Everything at the bottom of an air-lifted column meets at this plate. Datum: the column's axis and the plate's top; "behind" is positive y.

- Above: aluminium section 140 x 120, M12 threads at x ±54, y ±44. Four stops of 34 mm with M8 studs at ±88, ±28. A chain bracket with two M8 screws at x 110, y 202 and 224.
- Through it: the 32 mm piston rod at y 145, and a push-in bush of 42 mm for a hose at x 30, y 258.
- Below: the rod's coupling, two M10 screws at x ±32, y 155. The swivel, four M12 bolts at ±85, ±85, and 10 mm dowels at x 0, y ±85. It lies flat against the plate.

The rod lifts with up to 8.3 kN. A turning stand sweeps past at this level, 305 mm from the axis. Twelve a year.

The cylinder pulls 145 mm behind the column's axis, so the plate is a short cantilever as well as a junction. I use 15 mm S355, laser-cut, with the thread and dowel holes drilled, as the M8's 6.8 mm core is too small to laser in this thickness. Then it is countersunk, tapped and powder coated with its threads and dowel holes masked: 0.08 mm of powder on the wall would take 0.16 of the dowels' 0.2 mm play.

From the section's rear edge to the rod there are 85 mm: 8,300 x 85 = 706 N m. Over the full width, 210 x 15² / 6 = 7,875 mm³, which gives 90 MPa. The thickness also gives full threads for the M8 and M10 screws, and lets the M12 screws into the section sink flush, so that the swivel lies flat.

The front part is a plain outline 210 mm wide. Behind the rod the plate keeps only the metal that the chain bracket and the hose bush need, and its rounded tail stays within 300 mm of the axis, clear of the stand.

The model, in FreeCAD:

```python
"""Foot plate. z = 0 is its underside; the brief's datum, its top, is z = 15."""

import math

import FreeCAD as App
import Part
from FreeCAD import Vector

CLEAR = {4: 4.5, 5: 5.5, 6: 6.6, 8: 9, 10: 11, 12: 13.5, 16: 17.5, 20: 22}
SUNK = 2.24
LIFT_Y = 145
SECTION_PORTS = [(x, y) for x in (-54, 54) for y in (-44, 44)]
FOOT_T = 15
FOOT_BUMPERS = [(x, y) for x in (-88, 88) for y in (-28, 28)]
COUPLING_SCREWS = [(-32, LIFT_Y + 10), (32, LIFT_Y + 10)]
CHAIN_GUIDE_AT = (110, 260)
CHAIN_GUIDE_SCREWS = (-36, -58)
HOSE_EYE, HOSE_BUSH = (30, 258), (35, 42)  # keeps the hose inside the circle that the stand sweeps
HOUSING_BOLT_SQUARE = 170
FLANGE_DOWELS = [(0, -85), (0, 85)]
DOWEL_D = 10


def outline(points, radius):
    """A closed outline through (x, y) or (x, y, corner radius)."""
    corners = [Vector(p[0], p[1], 0) for p in points]
    arcs = []
    for i, corner in enumerate(corners):
        r = points[i][2] if len(points[i]) > 2 else radius
        back = (corners[i - 1] - corner).normalize()
        ahead = (corners[(i + 1) % len(corners)] - corner).normalize()
        half = back.getAngle(ahead) / 2
        setback = r / math.tan(half)
        inward = (back + ahead).normalize()
        arcs.append((
            corner + back * setback,
            corner + inward * (r / math.sin(half) - r),
            corner + ahead * setback,
        ))
    edges = []
    for i, (start, middle, end) in enumerate(arcs):
        edges.append(Part.Arc(start, middle, end).toShape())
        edges.append(Part.LineSegment(end, arcs[(i + 1) % len(arcs)][0]).toShape())
    return Part.Face(Part.Wire(edges))


def square_of(side, x=0, y=0):
    return [(x + i * side / 2, y + j * side / 2) for i in (-1, 1) for j in (-1, 1)]


def pierce(plate, d, points):
    return plate.cut([Part.makeCylinder(d / 2, FOOT_T, Vector(x, y, 0)) for x, y in points])


def sunk_hole(plate, thread, points):
    plate = pierce(plate, CLEAR[thread], points)
    return plate.cut([
        Part.makeCone(SUNK * thread / 2, thread / 2, (SUNK - 1) * thread / 2, Vector(x, y, 0))
        for x, y in points
    ])


HOUSING_BOLTS = square_of(HOUSING_BOLT_SQUARE)
CHAIN_SCREWS = [(CHAIN_GUIDE_AT[0], CHAIN_GUIDE_AT[1] + y) for y in CHAIN_GUIDE_SCREWS]


def make_foot_plate():
    x, y = HOSE_EYE
    profile = outline([(-105, -105), (105, -105), (105, 150), (132, 172), (132, 244), (x + 48, 244), (x + 34, y + 37, 30), (x - 37, y + 37, 30), (x - 40, 200), (-50, 185), (-105, 130)], 10)
    plate = profile.extrude(Vector(0, 0, FOOT_T))
    plate = pierce(plate, 35, [(0, LIFT_Y)])
    plate = pierce(plate, HOSE_BUSH[1], [HOSE_EYE])
    plate = pierce(plate, CLEAR[12], HOUSING_BOLTS)
    plate = pierce(plate, DOWEL_D + 0.2, FLANGE_DOWELS)
    plate = pierce(plate, 10, COUPLING_SCREWS)
    plate = pierce(plate, 8, FOOT_BUMPERS + CHAIN_SCREWS)
    return sunk_hole(plate, 12, SECTION_PORTS)


result = make_foot_plate()
Part.show(result)
```
